Insulation is needed between a stator's copper wires and the steel slot they lie in.
- Slot: 98.35 mm long, from radius 21.25 to 36.5 mm, 3.2 mm wide at the inner end and 8.6 mm at the floor, with 1.5 mm floor corners. It opens inward through a 2 mm mouth.
- Contents: 30 wires of 1.12 mm, 30 mm² of copper. A separate strip closes the inner end and slides inside this piece.
- Supply: 600 V DC link, switched by an inverter.
- Winding temperature up to 155 °C, then impregnated with resin.
- The wires bend away from the slot at both ends and must not touch its sharp edges.
- 360,000 a year, pushed in from the end.

The slot has the same section all along, so the liner can be an extruded channel, sawn to length. PPSU stays stiff at 155 °C and holds the channel's shape while it is pushed in.

The wall is 0.4 mm. It follows both flanks and the rounded floor, so the floor's corners are covered too. The channel is open toward the bore and its sides run up to radius 21.35, where the closing strip overlaps them from inside.

At 103.35 mm the liner stands 2.5 mm out of the steel at each end. This keeps the wires off the sheet edges where they start to bend and lengthens the surface path from copper to iron. Resin later bonds it in place.

An outside of exactly the slot's size would leave no play for the extrusion's tolerance or for sheets that lie slightly out of line, so many liners would jam on the way in. The outside therefore stands 0.1 mm clear of the steel at the flanks, the floor and the inner ends. The play is taken from the wall, not from the room inside, which the strip and the wires need.

CAD program (CadQuery, mm):

```python
"""Slot liner."""

import math
import cadquery as cq

SHEET = 0.35
SHEETS = 281
ACTIVE_L = SHEETS * SHEET
SLOTS = 18
SLOT_PITCH = 360 / SLOTS
TOOTH_W = 4.2
SLOT_TOP = 21.25
SLOT_FLOOR = 36.5
SLOT_R = 1.5
LINER_T = 0.4
LINER_PLAY = 0.1  # to the steel all round, so that the liner can be pushed in
LINER_OVER = 2.5


def tan(degrees):
    return math.tan(math.radians(degrees))


def slot_half_width(radius, inset=0):
    """Between teeth with parallel sides."""
    return radius * tan(SLOT_PITCH / 2) - (TOOTH_W / 2 + inset) / math.cos(math.radians(SLOT_PITCH / 2))


def slot_body(top, length, inset=0):
    """The slot that lies along +X, from the radius top to its floor, less inset on floor and sides."""
    floor = SLOT_FLOOR - inset
    return (
        cq.Workplane("XY")
        .workplane(offset=-length / 2)
        .polyline([(r, side * slot_half_width(r, inset)) for r, side in ((top, -1), (floor, -1), (floor, 1), (top, 1))])
        .close()
        .extrude(length)
        .edges("|Z")
        .edges(">X")
        .fillet(SLOT_R - inset)
    )


LINER_L = ACTIVE_L + 2 * LINER_OVER

liner = slot_body(SLOT_TOP + LINER_PLAY, LINER_L, LINER_PLAY).cut(
    slot_body(SLOT_TOP - 1, LINER_L, LINER_PLAY + LINER_T)
)

result = liner
```
